A small wiper clears rain from a camera window. Its arm joins the drive hub to the rubber blade, which must stay pressed on the glass.

Datum: the drive shaft's axis and the window's outer surface.

- Hub: 14 mm across, its flat top 9 mm above the window, with two M2 threads 4.5 mm each side of the axis.
- Blade: 56 mm long. It is glued on at a pad 6 mm wide and 8 mm long, centred 38 mm from the axis and 5.9 mm above the window, and sloping down outward at 6°.
- Pressing force: 1 to 2 N. The servo is rated at 0.3 N m.
- Sweep: 90° to and fro, outdoors.
- 200 a year.

A hinge and a separate spring would be tiny parts that corrode, so the arm is itself the spring: one leaf of spring steel, laser-cut and painted black.

It is 6 mm wide and 0.4 mm thick. A flat root 16 mm long takes the two M2 screws. Just outside the hub it is bent down by 10°, and at the inner edge of the blade's pad, 34 mm from the axis, by 2° more. It ends at the pad's outer edge, 42 mm from the axis. On the glass it flexes until its end lies at the pad's 6°.

For the force the first bend is 4° steeper than the pad sits. Over 30 mm that is 2.1 mm of deflection, to which the second bend adds 0.1 mm, and 3 × 200,000 × 0.032 × 2.2 / 31³ gives about 1.4 N. The glass pushes the leaf away from the hub, so the screws hold it. At the outer one's hole only 3.6 mm of width is left, and the stress is up to 1.4 × 33.5 / 0.096 = 490 MPa, still modest for hardened spring steel. Dragging a dry blade takes about 0.05 N m, well within the servo's rating.

The first bend alone would not keep the blade flat. Flexing by 2.1 mm turns the leaf's end up by 1.5 × 2.1 / 31 = 0.10 rad, or about 6°, and that bend allows for only 4°. Forced flat by the glass, the blade would press with up to 2.6 N, against the 2 N allowed, and mostly at its inner end. The second bend makes up the other 2°, so the blade lies flat. The free arm dips by 10° from the hub and by 12° at the pad; the model shows it as it sits, with both bends and the leaf flexed between them.

The model, in CadQuery:

```python
"""Wiper arm, drawn as it sits on the glass. It is made straight between its two bends; flexing it gives the pressing force."""

import math

import cadquery as cq

CLEAR = {2: 2.4, 3: 3.4, 4: 4.5, 5: 5.5, 6: 6.6, 8: 9}  # clearance holes
WIPER_GAP = 3
WIPER_HUB = (14, 6)
ARM_PITCH = 9
ARM_W = 6
ARM_T = 0.4
ARM_BEND = 8
ARM_DIP = 6  # the pad's slope on the glass
ARM_SET, PAD_BEND = 4, 2  # how much steeper the hub's bend is; the second bend, which keeps the blade flat
LEAF_ROOT, LEAF_R, LEAF_END = 1, 144, 9.7  # between the bends, as the glass flexes it: a flat, a curve's radius and a flat
PAD_L = 8


def fold(start, length, bends, t):
    """Side profile of a sheet that starts with a level flat, its lower face at start.
    Each bend is (angle, inner radius, length of the next flat); a positive angle folds it up."""
    x, z = start
    slope = 0
    lower, upper = [], []

    def flat(length):
        nonlocal x, z
        c, s = math.cos(math.radians(slope)), math.sin(math.radians(slope))
        for step in (0, length):
            x, z = x + step * c, z + step * s
            lower.append((x, z))
            upper.append((x - t * s, z + t * c))

    flat(length)
    for angle, radius, length in bends:
        r = -(radius + t) if angle > 0 else radius
        a, b = math.radians(slope), math.radians(slope + angle)
        x += r * (math.sin(a) - math.sin(b))
        z += r * (math.cos(b) - math.cos(a))
        slope += angle
        flat(length)

    upper.reverse()
    profile = cq.Workplane("XZ").moveTo(*lower[0])
    for side in (lower, upper):
        if side is upper:
            profile = profile.lineTo(*side[0])
        profile = profile.lineTo(*side[1])
        for i in range(2, len(side), 2):
            profile = profile.tangentArcPoint(side[i], relative=False).lineTo(*side[i + 1])
    return profile.close()


ARM_Z = WIPER_GAP + WIPER_HUB[1]

bends = [
    (-ARM_DIP - ARM_SET, 5 * ARM_T, LEAF_ROOT),
    (ARM_SET + PAD_BEND, LEAF_R, LEAF_END),  # no bend: the glass does this
    (-PAD_BEND, 5 * ARM_T, PAD_L),
]
arm = (
    fold((-ARM_BEND, ARM_Z), 2 * ARM_BEND, bends, ARM_T)
    .extrude(ARM_W / 2, both=True)
    .faces(">Z")
    .workplane(origin=(0, 0, ARM_Z + ARM_T))
    .rarray(ARM_PITCH, 1, 2, 1)
    .hole(CLEAR[2])
)

result = arm
```
